A rim is needed between a mower's hub motor and its rubber tyre; two per mower, 100,000 a year.

Along the axle, z outward from the wheel's middle, in mm:
- Hub: a drum of radius 39 at z −27, tapering by 0.8° to z 22.5. A flange of radius 51 stops the rim at z −27. Four round keys stand on the drum at radius 38.5, every 90° from 11.25°; they taper by 0.7° to a radius of 1.8 at z 21.
- Screw tips at radius 46.5 may stand 0.5 out of that flange.
- Cap: a ring of radius 49.3 to 51.5 presses inward at z 27.
- Tyre: free bore 135.2 at z −30.5, narrowing to 134 at z 30, to be stretched by 2%. It has ten grooves at radius 68, every 36° from 90°, of 1.9 radius at z 28 and widening by 0.6° to 2.5 at the inner end, and must not creep inward.
- Loads: 270 N at the tread, 7 N m of drive.
- Wet soil and grass.

Torque passes through shapes here, not through screws, so the rim is one moulding with keys inside and out. Glass-filled nylon is stiff enough for that. At 7 N m each of the four hub keys carries 7 / 0.0385 / 4 = 45 N.

The bore follows the drum's taper with 0.1 mm of play, so the rim slides on freely and centres. A 3 mm web lies on the hub's flange, with a groove 0.8 mm deep over the screw tips, which would otherwise hold it off.

The cap presses at z 27, far from the web. Eight ribs, 1.4 mm thick at the tip, rise from the web to that height; they take the cap's ring and tie the hub sleeve to the barrel.

The barrel is 138 mm across at its inner end and 136.8 mm at z 30, which stretches the tyre by 2% all along. Ten ridges stand 1.5 mm high in the tyre's grooves, which are 2.9 mm deep, and a lip of 72 mm radius stops it on the inner side. The mould needs no slides.

The model, in CadQuery:

```python
"""Rear rim. A ribbed cup whose bore follows the hub motor's taper, with keys for the tyre and a groove that clears the tips of the cover screws."""

import math
import cadquery as cq

WALL = 3
THIN_WALL = 2.5
FILLET, THIN_FILLET, ROOT_FILLET, GROOVE_FILLET = 1.5, 1.2, 0.75, 0.5  # inside corners of mouldings: of walls, thin walls, ribs and bosses, grooves
HUB_R = 39
WHEEL_SEAT = 27
HUB_END = 19
COVER_SCREW_R = 46.5
KEY_TURN = 11.25
DRUM_DRAFT = 0.8
KEY_DRAFT = 0.7
KEY_TIP_R = 1.8
WHEEL_PLAY = 0.1
RIM_R = 69
TYRE_IN = -33
LUGS = 10


def rise(degrees):
    return math.tan(math.radians(degrees))


def around(radius, count, start=0):
    turns = [math.radians(start + k * 360 / count) for k in range(count)]
    return [(radius * math.cos(t), radius * math.sin(t)) for t in turns]


def post(x, y, root, tip, d, draft=1.0):
    """An upright boss or core pin, d across at its tip and thicker at its root."""
    height = tip - root
    return cq.Workplane(obj=cq.Solid.makeCone(d / 2 + height * rise(draft), d / 2, height, cq.Vector(x, y, root)))


def rib(x0, x1, root, tip, thick=1.6, draft=0.7):
    """An upright rib along x, thick at its tip."""
    length, spread = x1 - x0, 2 * (tip - root) * rise(draft)
    return (
        cq.Workplane("XY", origin=((x0 + x1) / 2, 0, root))
        .rect(length + spread, thick + spread)
        .workplane(offset=tip - root)
        .rect(length, thick)
        .loft(ruled=True)
    )


def turned(profile):
    """A section (radius, z) or (radius, z, fillet) revolved about z."""
    points = [corner[:2] for corner in profile]
    section = cq.Sketch().polygon([*points, points[0]])
    for corner in profile:
        if len(corner) > 2 and corner[2]:
            nearest = cq.selectors.NearestToPointSelector((corner[0], corner[1], 0))
            section = section.reset().vertices(nearest).fillet(corner[2])
    return cq.Workplane("XZ").placeSketch(section.reset()).revolve(360, (0, 0, 0), (0, 1, 0))


def drum_r(z):
    return HUB_R - (z + WHEEL_SEAT) * rise(DRUM_DRAFT)


def key_r(z):
    return KEY_TIP_R + (HUB_END + 2 - z) * rise(KEY_DRAFT)


web = -WHEEL_SEAT
keys = around(HUB_R - 0.5, 4, KEY_TURN)
relief = [(COVER_SCREW_R + out, web + depth, r) for out, depth, r in ((-2, 0, 0), (-1.7, 0.8, GROOVE_FILLET), (1.7, 0.8, GROOVE_FILLET), (2, 0, 0))]
rim = turned([
    (drum_r(web) + WHEEL_PLAY, web), *relief, (RIM_R - 3.6, web, FILLET), (RIM_R - 3.4, TYRE_IN), (RIM_R + 3, TYRE_IN), (RIM_R + 3, TYRE_IN + THIN_WALL),
    (RIM_R, TYRE_IN + THIN_WALL, THIN_FILLET), (RIM_R - 0.6, 30), (RIM_R - 2.8, 30), (RIM_R - 3.4, web + WALL, FILLET), (42.4, web + WALL, FILLET),
    (41.7, WHEEL_SEAT), (drum_r(WHEEL_SEAT) + WHEEL_PLAY, WHEEL_SEAT),
])

# ribs, with a fillet round the root where they stand on the web
seat = web + WALL
ground = cq.Workplane("XY", origin=(0, 0, seat - 5)).box(200, 200, 5, centered=(True, True, False))
spoke = (
    ground.union(rib(41, RIM_R - 2.5, web + 1, WHEEL_SEAT, 1.4, 0.55))
    .edges(cq.selectors.BoxSelector((39, -3, seat - 0.1), (RIM_R, 3, seat + 0.1)))
    .fillet(ROOT_FILLET)
    .cut(ground)
)
for k in range(LUGS - 2):
    rim = rim.union(spoke.rotate((0, 0, 0), (0, 0, 1), 33.75 + k * 360 / (LUGS - 2)))

# keys for the tyre
inside_rim = cq.Workplane("XY").circle(RIM_R - 1.5).extrude(40, both=True)
for x, y in around(RIM_R - 1, LUGS, 90):
    rim = rim.union(post(x, y, TYRE_IN + 2, 28, 2 * 1.9, 0.6).cut(inside_rim))

# bosses and keyways for the hub
inside_hub = cq.Workplane("XY").circle(HUB_R + 1).extrude(40, both=True)
for x, y in keys:
    rim = rim.union(post(x, y, web, WHEEL_SEAT, 9, 0.6).cut(inside_hub))
for x, y in keys:
    rim = rim.cut(post(x, y, web - 1, WHEEL_SEAT, 2 * key_r(WHEEL_SEAT) + WHEEL_PLAY, KEY_DRAFT))

result = rim
```
